The hind feet of a 400 g plush walking dog have to grip smooth floors and push it along; this is the piece that touches the ground. It also holds the cloth paw on the leg.

Take the paw's underside as datum. The cloth is 1 mm thick, lies just above the datum and can be holed as you wish. Above it the plastic leg has a fork, 11.4 mm wide and open to 8 mm height. From its root a 4.4 mm peg points down to 1 mm above the datum, with a 4.9 mm barb at its tip. The hip axis is 62 mm above the datum. It should ride 64 to 66 mm over the floor while the leg swings 13° each way. Assembly is by hand, from below, with no glue. Two per dog, 200,000 a year.

Grip and a push-on fit both ask for something soft, so this is a TPE moulding.

The face is a crown of 20 mm radius, standing 3.2 mm below the paw. As the leg swings 13 degrees, contact wanders only 20 x sin 13 = 4.5 mm from the centre, well inside the 18 mm diameter. The sole therefore rolls and never stands on its edge. The hip rides at 65.2 mm in mid-swing and 64 at the ends.

The plug is 11 mm across and 8 mm high, so it fills the fork, and it tapers slightly to find its way through the cloth. Its blind hole is 4 mm, 0.4 under the peg and 0.9 under the barb, and it stops 0.5 mm short of the paw's underside, so the peg never bottoms. The flange outside the plug, about 1 mm thick at the rim, traps the cloth against the fork's ends.

The model, in OpenSCAD:

```openscad
// Sole. Plugs through a hind sock from below, so that its flange holds the paw on; only its crowned face meets the floor.

$fn = 96;

SOLE_R = 20;
SOLE_D = 18;
SOLE_PROUD = 3.2;
PLUG_D = 11;
PLUG_HIGH = 8;
TOE_PEG = 4.4;
SOLE_GRIP = 0.4;

eps = 0.01;
crown_steps = 24;

// A hole along z, from z0 down to z1, with a lead-in at z0.
module hub_bore(z0, z1, d, lead = 0.3) {
    translate([0, 0, z1])
        cylinder(h = z0 - z1 + eps, d = d);
    translate([0, 0, z0 - lead])
        cylinder(h = lead + eps, r1 = d / 2, r2 = d / 2 + lead + eps);
}

rim = SOLE_R - sqrt(pow(SOLE_R, 2) - pow(SOLE_D / 2, 2)) - SOLE_PROUD;
crown_angle = asin(SOLE_D / 2 / SOLE_R);
crown = [
    for (i = [0 : crown_steps - 1])
        let (a = crown_angle * i / crown_steps)
            [SOLE_R * sin(a), SOLE_R * (1 - cos(a)) - SOLE_PROUD]
];

difference() {
    rotate_extrude()
        polygon(concat(crown, [
            [SOLE_D / 2, rim],
            [SOLE_D / 2, 0],
            [PLUG_D / 2, 0],
            [PLUG_D / 2 - 0.6, PLUG_HIGH],
            [0, PLUG_HIGH]
        ]));
    hub_bore(PLUG_HIGH, 0.5, TOE_PEG - SOLE_GRIP);
}
```
